This is the bar that the birds sit on in a hanging cage swing. Two finches, budgerigars or lovebirds share it, gripping, sleeping and chewing. Their feet suit a thickness of 10 to 15 mm.

Measure from the bar's middle. Two upright steel legs, 2.4 mm thick, pass through it at 50 mm to each side, and it must slide along them during assembly. Under the bar each leg turns back into a tail that can be set to suit its thickness. The tail points at the bar's axis, 24 degrees off upright, and carries the bar on a flat 2.0 mm across. Beads 14 mm wide stand on top round each leg.

The swing may be 140 mm wide. Test load is 20 N in the middle, 10 N to each leg. Splashes and droppings are normal, and the bar is thrown away once chewed. Yearly need: 50,000.

Birds grip and chew this bar, so I choose bare beech: varnish would be slippery. A 13 mm dowel suits the feet. It is sawn to 120 mm with the grain along it, and both ends are rounded by 2.5 mm on a lathe so that no sharp rim is left.

Strength is ample. The test load gives 10 × 50 = 500 N·mm, and over a section modulus of 216 mm³ that is 2.3 MPa.

The seats are loaded harder. Each tail pushes with 10 / cos 24° = 11 N on 3.1 mm², a mean of 3.5 MPa, where beech bears about 10 across the grain. The tails will leave a slight dent.

The two holes are drilled in a jig, parallel and through the axis. At 3 mm they leave 0.6 mm of play, so the bar slides over both legs at once. Their centres are 10 mm from the ends, which leaves 8.5 mm of wood beyond each hole.

The part in FreeCAD (millimetres):

```python
"""Perch."""

import FreeCAD as App
import Part
from FreeCAD import Vector

PERCH_D, PERCH_L, PERCH_EDGE = 13, 120, 2.5
LEG_X = 50
PERCH_HOLE = 3

perch = Part.makeCylinder(
    PERCH_D / 2, PERCH_L, Vector(-PERCH_L / 2, 0, 0), Vector(1, 0, 0)
)
rims = [e for e in perch.Edges if isinstance(e.Curve, Part.Circle)]
perch = perch.makeFillet(PERCH_EDGE, rims)

holes = [
    Part.makeCylinder(PERCH_HOLE / 2, 2 * PERCH_D, Vector(x, 0, -PERCH_D))
    for x in (-LEG_X, LEG_X)
]

result = perch.cut(holes)
Part.show(result)
```
